Fitting that ties a drone's front landing leg to its two-deck frame. Datum is the leg tube's axis, which runs fore and aft.
- The leg is a 25 mm round tube with two level M5 cross bolts, 14 mm ahead of and behind the fitting's middle.
- The decks are 50 mm apart. The lower one is 2.5 mm thick, its upper face 26.8 mm above the axis. Both end 0.8 mm outboard of the axis.
- Two upright M5 bolts pass both decks, 21 mm inboard of the axis and 16 mm each side of the middle.
- An electronics wall stands 29.9 mm inboard at its nearest.
- Hard landing: 450 N upward at the runner, 83 mm outboard of the axis and 110 mm ahead of the middle.
- Wet, muddy, sprayed with pesticide.
- 8,000 a year.

The tube lies below the lower deck and the bolts stand between the decks, so the fitting has to pass round the deck's edge. Everything it needs can be drawn as one section along the tube's axis. That makes it an extrusion in 6061, sawn to 50 mm and drilled in a jig, where a casting would need its bore machined.

The section is a box that fills the 50 mm between the decks, a neck outside the lower deck's edge with 2 mm to spare, and a sleeve bored 25.3 mm. A 2.5 mm web divides the box, so the bolts stand in a narrow cell and don't bow its 4 mm top and bottom. Its inner side stops 28 mm from the axis, clear of the wall.

The neck's gap has to hold the 1.5 mm radius in the corner under the box and 0.5 mm of play in the bolts, so the neck's inner face stands 0.8 + 0.5 + 1.5 = 2.8 mm outboard of the axis. At 2 mm the radius would overlap the deck's upper edge by 0.03 mm, and by 0.2 mm if the fitting sat inboard by all of the play.

The load twists the tube with 450 × 0.083 = 37 N m. Two cross bolts share it at 25 mm, about 750 N at each wall; on 2.85 mm of sleeve that is 53 MPa.

The neck is the weak spot. The load stands 75 mm outboard of its middle, and the bowed outer side of the box braces it little, so up to 34 N m bends its two 4 mm walls: 17 N m each on 50 × 4² / 6 = 133 mm³, or 128 MPa. The 110 mm ahead add 450 × 0.11 = 50 N m along the neck, 15 MPa more. That makes 143 MPa, and 6061-T6 yields at 240. Walls of 3 mm would reach 247 MPa, and a hard landing could bend the neck for good. The slope above the outer wall takes up that wall's bending, so it is 4 mm thick too.

The model, in CadQuery:

```python
"""Leg socket."""

import math
import cadquery as cq


def polar(radius, angle):
    return radius * math.cos(math.radians(angle)), radius * math.sin(math.radians(angle))


FRONT_VIEW = "XZ"  # sketches in (x, z); its levels are -y
ARM_Z = 280  # arm axes over the floor
CLEAR = {2.5: 2.9, 3: 3.4, 4: 4.5, 5: 5.5, 6: 6.6}  # clearance holes, ISO 273
PLATE_T = 2.5
BEAM_H = 50
KEEL_Z, DECK_Z = ARM_Z - BEAM_H / 2 - PLATE_T, ARM_Z + BEAM_H / 2 + PLATE_T  # outer faces of the two plates
PIN_HOLE = 5.3  # for M5 cross bolts
SKID_D = 25
SKID_LEAN = 21
SKID_PATH = [(378, 0), (-275, 0), (-370, 126), (-286, 231), (-113, 231)]  # y, and height along the leaning plane
SOCKET_Z = SKID_D / 2 + polar(SKID_PATH[-1][1], SKID_LEAN)[0]
SOCKET_L = 50
SOCKET_WALL = 3
SOCKET_INNER, SOCKET_NECK, SOCKET_CHEEK = -28, [(14, 22), (2.8, 19)], [(26, 35), (26, 60)]  # the fitting's box between the plates, its neck past the lower one and its outer face, from the tube's axis
SOCKET_BOLTS, SOCKET_PINS = [(-21, 16), (-21, -16)], (-14, 14)
SOCKET_BORE, SOCKET_CORNER = SKID_D + 0.3, 1.5


def outline(points, radius):
    """A polygon with rounded corners."""
    return cq.Sketch().polygon([*points, points[0]]).vertices().fillet(radius).reset()


def socket_section():
    """The leg socket's extruded outline about the tube's axis, and its two cells."""
    low, half, ((neck_x, neck_z), (edge, _)), ((out, foot), (_, brow)) = KEEL_Z + PLATE_T - SOCKET_Z, SKID_D / 2 + SOCKET_WALL, SOCKET_NECK, SOCKET_CHEEK
    top, wall, flange, web, neck = low + BEAM_H, 2.5, 4, -4, 4  # the neck's walls, and the slope above the outer one, bend in a hard landing
    outer = [(6.5, -half), (half, -6.5), (half, 6.5), (neck_x, neck_z), *SOCKET_CHEEK, (out + brow - top, top), (SOCKET_INNER, top), (SOCKET_INNER, low), (edge, low), SOCKET_NECK[1],
             (-6.5, half), (-half, 6.5), (-half, -6.5), (-6.5, -half)]
    inner = [(SOCKET_INNER + wall, low + flange), (web, low + flange), (web, top - flange), (SOCKET_INNER + wall, top - flange)]
    cheek = [(web + wall, low + flange), (edge + neck, low + flange), (edge + neck, half + 1), (neck_x - neck, half + 1), (neck_x - neck, neck_z + 1.6), (out - wall, foot + 3.2), (out - wall, brow - 1),
             (out + brow - top, top - flange), (web + wall, top - flange)]
    return outer, [inner, cheek]


outer, cells = socket_section()
part = cq.Workplane(FRONT_VIEW).placeSketch(outline(outer, SOCKET_CORNER)).extrude(SOCKET_L / 2, both=True)
for cell in cells:
    part = part.cut(cq.Workplane(FRONT_VIEW).placeSketch(outline(cell, SOCKET_CORNER)).extrude(SOCKET_L, both=True))

bore = cq.Workplane(FRONT_VIEW).circle(SOCKET_BORE / 2).extrude(SOCKET_L, both=True)
bolts = (
    cq.Workplane("XY", origin=(0, 0, KEEL_Z - SOCKET_Z))
    .pushPoints(SOCKET_BOLTS)
    .circle(CLEAR[5] / 2)
    .extrude(DECK_Z - KEEL_Z)
)
pins = (
    cq.Workplane("YZ")
    .pushPoints([(y, 0) for y in SOCKET_PINS])
    .circle(PIN_HOLE / 2)
    .extrude(SKID_D, both=True)
)

result = part.cut(bore).cut(bolts).cut(pins)
```
